Your piece divides a welded switchgear tank into two gas rooms, one above the other. Either room may reach 0.7 bar while the other is vented, and nothing may leak across.

Measure from the tank's middle. The side walls' inner faces lie at x ±367. They turn in with an inside radius of 32 to folds whose inner faces are at y ±396 and which end at x ±330. Between them stand front and rear walls with inner faces at y ±397.

Three bushings pass through at x -210, 0 and 210, y -125. Their common seat plate is welded on top and has bores of 92. Each carries 1250 A AC. Welded ribs 130 wide cross the deck at y -275 and 30 above, and at y 154 below. They take the other loads.

Yearly need: 200.

A flat deck does this, provided that it can be welded all round. Its outline is 734 x 792 with 32 mm corners to follow the folded sides. Between x -330 and 330 it steps out to 794 to reach the front and rear walls.

The widest strip without a rib is the rear one, from y 219 to 397. At 0.7 bar on one side, 4 mm plate bends there with 0.07 × 178² / (2 × 4²) = 69 MPa.

Each phase has its own 92 mm hole, like the seat plate's bores. In magnetic steel, a ring round a single 1250 A conductor would heat up. Stainless 304 isn't magnetic, and it welds gastight.

The piece is laser-cut and has no bends.

The part in OpenSCAD (millimetres):

```openscad
// Tank partition.

$fn = 96;

TANK_INSIDE = 367;
WALL_HALF = 330;
TANK_Y0 = 450;
TANK_Y1 = 1250;
TANK_CORNER = 32;
TANK_WALL = 3;
TANK_SIDE = 4;
TANK_DECK = 4;
TANK_Y = (TANK_Y0 + TANK_Y1) / 2;
TANK_D = TANK_Y1 - TANK_Y0;
RING_BORE = 92;
POLE_PITCH = 210;
PHASES = [-POLE_PITCH, 0, POLE_PITCH];
ENGAGE = 30;
ISOLATING_GAP = 130;
PISTON_L = ISOLATING_GAP + 2 * ENGAGE;
EARTH_MOUTH = 500;
MIDDLE_Y = EARTH_MOUTH + ISOLATING_GAP + PISTON_L / 2;

module circles(d, points = [[0, 0]]) {
    for (p = points)
        translate(p)
            circle(d = d);
}

module rounded_rectangle(w, h, r) {
    offset(r = r)
        square([w - 2 * r, h - 2 * r], center = true);
}

function phase_row(v = 0) = [for (x = PHASES) [x, v]];

// It fits between the folds of the sides, and steps out to the thinner front and back.
// The children are the outlines of its ports.
module tank_deck() {
    linear_extrude(height = TANK_DECK)
        difference() {
            union() {
                rounded_rectangle(2 * TANK_INSIDE, TANK_D - 2 * TANK_SIDE, TANK_CORNER);
                square([2 * WALL_HALF, TANK_D - 2 * TANK_WALL], center = true);
            }
            children();
        }
}

module tank_partition() {
    tank_deck()
        circles(RING_BORE, phase_row(MIDDLE_Y - TANK_Y));
}

tank_partition();
```
